Inside a rover's camera head, this part joins the printed plastic housing to the turning spindle, so that the head lifts off as one unit for belt changes. The spindle's top is 76 mm across, with a 16 mm pilot 4 mm high and four M5 threads on a 34 x 54 mm rectangle. Two sheet-metal cheeks stand on top and share those screws; their feet lie within 78 x 78 mm about the axis. The housing's floor lies underneath, open to 77.5 mm in the middle, and is fixed from below with four M4 screws. Inside, the housing is 150 mm across. The plastic must not carry the camera, and what hangs on this part weighs under 2 kg. We make 40 heads a year.

The cheeks have to stand on metal, so this is a flat plate clamped between their feet and the spindle. Only the housing hangs on its rim. 5052 sheet, 4 mm thick, matches the pilot's height. It is laser-cut and needs no folding or coating.

A 16.4 mm hole centres it on the pilot, and four 5.5 mm holes pass the M5 screws. With those out, the plate comes up with the housing.

The housing's M4 screws come from below, where no one can hold a nut, so clinch nuts are pressed into 5.4 mm holes on a 98 mm circle. There they stand 6 mm clear of the cheeks' feet, and their screws reach solid floor outside its 77.5 mm opening. The plate is 116 mm across, which leaves 9 mm from the nuts' centres to the edge.

CAD program (CadQuery, mm):

```python
"""Pan table. With the four M5 screws out, it lifts off with the whole head and lays the belt open.

The spindle's axis is x = y = 0; z counts from the ground under the rover, so the underside, on the spindle's top, lies at z = 447.
"""

import cadquery as cq

CLEAR = {3: 3.4, 4: 4.5, 5: 5.5, 6: 6.6, 8: 9, 10: 11}
CLINCH_HOLE = {3: 4.2, 4: 5.4, 5: 6.4}
TABLE_Z = 447
TABLE_T = 4
TABLE_D = 116
TABLE_PCD = 98
TABLE_PILOT = 16
SEAT_SCREWS = (34, 54)

table = (
    cq.Workplane("XY", origin=(0, 0, TABLE_Z))
    .circle(TABLE_D / 2)
    .circle(TABLE_PILOT / 2 + 0.2)
    .extrude(TABLE_T)
    .faces(">Z")
    .workplane(origin=(0, 0, 0))
    .polarArray(TABLE_PCD / 2, 0, 360, 4)
    .hole(CLINCH_HOLE[4])
    .faces(">Z")
    .workplane(origin=(0, 0, 0))
    .rarray(*SEAT_SCREWS, 2, 2)
    .hole(CLEAR[5])
)

result = table
```
